Plant cooling water enters and leaves an extruder's cabinet through its back wall, which is 4 mm mild steel with a 22.3 mm hole for each of the two lines. At each hole a hose union with a G1/4 thread 10 mm long and a hexagon of 17 mm across flats must screw in from outside, and another from inside, so that the hoses can be changed without opening the joint to the wall. The connection has to withstand the spanner on either side and stay free of rust inside; 80 are required for a year's machines.

Two unions have to meet in a wall only 4 mm thick, so the thread needs a longer body that passes through the wall and is welded to it.

The socket is a plain round, 22 mm in diameter and 30 mm long, tapped G1/4 from end to end. The two 10 mm threads leave 10 mm between them, so neither union runs into the other.

At 22 mm it slips into the wall's hole with 0.3 mm of play. Its end faces also seat the unions fully, whose hexagons measure 19.6 mm across corners, and 4.4 mm of metal remain round the thread. The weld to the wall takes the spanner's torque.

It is turned from 304 bar, then drilled and tapped. The cabinet's paint covers the outside, but the bore stays bare and always wet, where mild steel would rust.

The model, in CadQuery:

```python
"""Wall socket."""

import cadquery as cq

G14 = (13.16, 1.337, 11.8)

WALL_SOCKET = 22, 30  # G1/4, welded through the back wall


def make_ring(bore, d, high):
    """A plain ring of that bore, diameter and height, which stands on z = 0."""
    return cq.Workplane("XY").circle(d / 2).circle(bore / 2).extrude(high)


result = make_ring(G14[0], *WALL_SOCKET)
```
